A small slide switch inside a toy's rump needs a knob that a child of three can push sideways from outside. Pulling on the knob must not load the switch.

The datum is the switch's front face, on the axis of its slider at mid travel. The slider is 1.5 x 1.5 mm, stands out 4 mm and moves 1 mm to each side; the switch has its own stops. The ribs that hold the switch stand up to 1.4 mm in front of its face, from 3.1 mm outward on each side of the axis. The toy's wall is 1.8 mm thick and leans outward toward the top, about 28° from upright. On the axis its inner face is about 4 mm away and its outer face about 6 mm. It has a slot 8 mm wide and 5.4 mm high on that axis. The wall closes round the knob after the knob is on the switch. 200,000 a year.

The knob is a Ø5.2 round that ends 10.5 mm from the switch, some 4.5 mm outside the wall. Its end is rounded by 2.1 mm for small fingers. It has 0.2 mm of room in the slot's height, and at the ends of travel it stays clear of the slot's ends, so the switch's own stops work.

A square hole of 1.56 mm, with a chamfered mouth, slips over the slider.

Inside the wall sits a flange, 12 mm wide. It is cut to follow the leaning inner face at 0.35 mm, so a pull lands on the wall. At full travel it still covers the slot by 1 mm at the side. It is set 1.5 mm upward and overlaps the slot's upper edge.

ABS, injection moulded along the knob's axis and parted at the flange.

The model, in build123d:

```python
"""Switch knob. Drawn along Z, from the switch's face, with Y pointing down."""

import functools
import math
from build123d import *

DRAFT = 0.8
BODY_ROWS = [(-35.5, 40, 59, 19.5, 49, 2.7, 2.7), (-28, 26, 73.5, 25.5, 48, 2.9, 2.7), (-14, 20, 79.5, 26.5, 47.5, 3.1, 2.7), (3, 22, 86, 29, 47.5, 3.3, 2.6),
             (18, 27.5, 83, 26, 48, 3.4, 2.6), (32, 31.5, 78, 22.5, 49, 3.4, 2.5), (46, 29.5, 84, 26, 50, 3.4, 2.5), (61, 22, 85.5, 30.5, 51.5, 3.4, 2.4),
             (78, 28, 82, 27, 53, 3.1, 2.3), (88, 43.5, 66, 12, 55, 2.7, 2.2)]
BODY_WALL = 1.8
KNOB_Z, KNOB_D, KNOB_FOOT, KNOB_TIP = 40.5, 5.2, 1.5, 89.3
KNOB_FLANGE, KNOB_FLANGE_RISE, KNOB_FLOAT = (12, 6.2), 1.5, 0.35
SWITCH_FACE = 78.8
SLIDER = (1.5, 4)
LEFT = Location(Plane.YZ)  # stands a piece up that is drawn as seen from the left


def blend(rows, t):
    """The section at t (0 to 1) of the cubic B-spline that the rows control, closed to a round tip at each end."""
    tips = [(row[0], row[4], row[4], 0, *row[4:]) for row in (rows[0], rows[-1])]
    rows = [tips[0], *rows, tips[1]]
    spans = len(rows) - 3
    knots = [min(max(k - 3, 0), spans) / spans for k in range(spans + 7)]
    first = min(int(t * spans), spans - 1)
    near = rows[first:first + 4]
    for level in (1, 2, 3):
        for k in range(3, level - 1, -1):
            share = (t - knots[first + k]) / (knots[first + k + 4 - level] - knots[first + k])
            near[k] = [a + (b - a) * share for a, b in zip(near[k - 1], near[k])]
    return near[3]


def skin_point(rows, t, angle):
    x, low, high, half, mid, full_low, full_high = blend(rows, t)
    up, out = math.sin(math.radians(angle)), math.cos(math.radians(angle))
    height, full = (high - mid, full_high) if up > 0 else (mid - low, full_low)
    reach = (abs(up) ** full + abs(out) ** full) ** (-1 / full)
    return Vector(x, mid + height * reach * up, half * reach * out)


def skin(rows, depth=0, seam=180, around=24):
    """A smooth solid along X through the rows, depth under their surface. seam: where its sections start, in degrees up from +Z."""
    count, tip, sections = 3 * len(rows) + 4, 0.04 / len(rows), []
    for k in range(count):
        t, points = 0.5 - (0.5 - tip) * math.cos(math.pi * k / (count - 1)), []
        for angle in (seam + 360 * j / around for j in range(around)):
            along = skin_point(rows, t + tip / 2, angle) - skin_point(rows, t - tip / 2, angle)
            across = skin_point(rows, t, angle + 3) - skin_point(rows, t, angle - 3)
            points.append(skin_point(rows, t, angle) - along.cross(across).normalized() * depth)
        if k in (0, count - 1):
            points = [Vector(blend(rows, t)[0] + (-depth if k else depth), p.Y, p.Z) for p in (skin_point(rows, t, seam + 360 * j / around) for j in range(around))]
        sections.append(Wire([Edge.make_spline(points, periodic=True, parameters=list(range(around + 1)))]))
    return Solid.make_loft(sections)


def peg(at, d, start, end, draft=DRAFT):
    """A round along Z, d across at start, that narrows toward end by draft (or widens, if that is negative)."""
    plane, length = Plane((*tuple(at)[:2], start), z_dir=(0, 0, end - start)), abs(end - start)
    if not draft:
        return Solid.make_cylinder(d / 2, length, plane)
    return Solid.make_cone(d / 2, d / 2 - length * math.tan(math.radians(draft)), length, plane)


def block(at, size, start, end, draft=DRAFT, angle=0):
    """A rectangle along Z, of that size at start and turned by angle, that narrows toward end like a peg."""
    (wide, high), length = size, abs(end - start)
    less = length * math.tan(math.radians(draft))
    wedge = Solid.make_wedge(wide, length, high, less, less, wide - less, high - less)
    return Pos(*tuple(at)[:2], start) * Rot(0, 0, angle) * Rot(math.copysign(90, end - start), 0, 0) * Pos(-wide / 2, 0, -high / 2) * wedge


def lead_in(at, d, mouth, way=1):
    """The chamfer at a hole's mouth; way is the direction of the hole along Z."""
    return peg(at, d + 0.8, mouth - 0.1 * way, mouth + 0.5 * way, 45)


@functools.cache
def trunk(depth=0, seam=180):
    return skin(BODY_ROWS, depth, seam)


def belly(depth):
    return LEFT * trunk(depth, 90)


SWITCH = Plane((0, SWITCH_FACE, KNOB_Z), x_dir=(1, 0, 0), z_dir=(0, 1, 0)).location

foot, length = KNOB_FOOT, KNOB_TIP - SWITCH_FACE
with BuildPart() as flange:  # wider and higher than the slot, it follows the wall and keeps the knob on its stem
    add(block((0, -KNOB_FLANGE_RISE), KNOB_FLANGE, foot, length))
    add(SWITCH.inverse() * belly(BODY_WALL + KNOB_FLOAT), mode=Mode.INTERSECT)
with BuildPart() as knob:
    add(peg((0, 0), KNOB_D, foot, length))
    fillet(knob.edges().sort_by(Axis.Z)[-1], KNOB_D / 2 - 0.5)
    add(flange.part)
    add([block((0, 0), (SLIDER[0] + 0.06, SLIDER[0] + 0.06), 0, SLIDER[1], 0), peg((0, 0), 1.3, 1, length - 2.5, 0), lead_in((0, 0), SLIDER[0] + 0.4, foot)], mode=Mode.SUBTRACT)

result = knob.part
```
